- Ties the tail of an underwater vehicle's central fin to both side plates, and so carries the tether's pull.
- Datum: the vehicle's centre line, at the height of the fin's top edge.
- The side plates' inner faces are 554 mm apart. One M8 screw comes through each, 20 mm above the datum.
- The fin is 12 mm thick, with its middle 30 mm to port. Two M6 threads in its top edge, 8 mm ahead of the M8 screws' line and 8 mm behind it, are 17 mm deep.
- Loads at the fin: 6.5 kN up or down, or up to 3.9 kN astern.
- Room: foam starts 22 mm ahead of the screws' line, and 78 mm above the datum.
- Sea water. Two a year.

This is a beam between two plates, loaded near its middle. A sawn bar of 6061-T6, drilled, tapped, anodised and painted, does it without welding.

The slanting pull sets the height. With free ends, 6,500 N straight up at 247 mm from one plate and 307 mm from the other bends the bar with about 890 N m. A section of 30 × 40 mm, less two 6.6 mm holes, has 16.8 × 40² / 6 = 4,480 mm³, which gives 200 MPa. The alloy yields at about 240, so that margin is thin. A slanting pull also bends the bar astern, where such a section has only 3,620 mm³. At its worst slant, 5.2 kN up and 2.3 kN astern give 159 + 87 = 246 MPa, which is past yield.

So the bar is 50 mm high, which gives 7,000 mm³ against the upward pull and 4,520 mm³ astern. The pull straight up then makes 127 MPa. The worst slant is now 4.8 kN up and 2.6 kN astern, and gives 94 + 79 = 173 MPa. A load test must confirm it. The M8 threads stay 20 mm above the fin, which is 5 mm below the bar's middle. The 10 mm of extra height weigh 0.28 kg under water, and the trim weights at the stern are sawn that much lighter.

Being 30 mm wide, the bar stays 7 mm off the foam ahead, and its top lies 28 mm under the foam above. At each end, its upper corner astern stands about 5 mm out past the side plate's rounded corner. The model leaves it square, so it is filed round before anodising, or it could snag the tether. It lies on the fin, so an upward pull presses the two together. A downward pull hangs on two M6 screws, 3.3 kN each. They are 65 mm long, and reach 15 mm into the fin. The ends are tapped M8, 24 mm deep.

The part in CadQuery (millimetres):

```python
"""Transom. Lies on the fin's tail, and takes the tether's pull up, down and aside to the side plates.

The origin is midway between the side plates, on the line of the M8 screws, 20 mm above the fin's top edge; x points astern and y to starboard.
"""

import math
import cadquery as cq

PORT = 11.11  # 7/16-20 UNF, the thread of underwater connectors and plugs
PITCH = {3: 0.5, 4: 0.7, 5: 0.8, 6: 1, 8: 1.25, 10: 2, PORT: 1.27}
TAP_DRILL = {3: 2.5, 4: 3.3, 5: 4.2, 6: 5, 8: 6.8, 10: 8, PORT: 9.9}
CLEAR = {3: 3.4, 4: 4.5, 5: 5.5, 6: 6.6, 8: 9}
INSIDE = 277
BAR_W = 30
TRANSOM_H = 50  # a slanting pull would bend a bar of 40 past yield
END_SCREW_Z = 20  # from the fin's top edge up to the M8 screws
TRANSOM_SCREW = 8
FIN_Y = -30


def tap(m, depth):
    """A tapped blind hole with its drill point, going in from the starboard end."""
    r = TAP_DRILL[m] / 2
    thread_end = INSIDE - depth
    drill_end = thread_end - 2 * PITCH[m]
    return (
        cq.Workplane("XY")
        .polyline([
            (0, INSIDE),
            (m / 2, INSIDE),
            (m / 2, thread_end),
            (r, thread_end),
            (r, drill_end),
            (0, drill_end - r / math.tan(math.radians(59))),
        ])
        .close()
        .revolve(360, (0, 0), (0, 1))
    )


TRANSOM_SCREWS = [(s * TRANSOM_SCREW, FIN_Y) for s in (-1, 1)]

end_hole = tap(8, 24)

transom = (
    cq.Workplane("XY", origin=(0, 0, -END_SCREW_Z))
    .box(BAR_W, 2 * INSIDE, TRANSOM_H, centered=(True, True, False))
    .cut(end_hole)
    .cut(end_hole.mirror("XZ"))
    .faces(">Z")
    .workplane(origin=(0, 0, 0))
    .pushPoints(TRANSOM_SCREWS)
    .hole(CLEAR[6])
)

result = transom
```
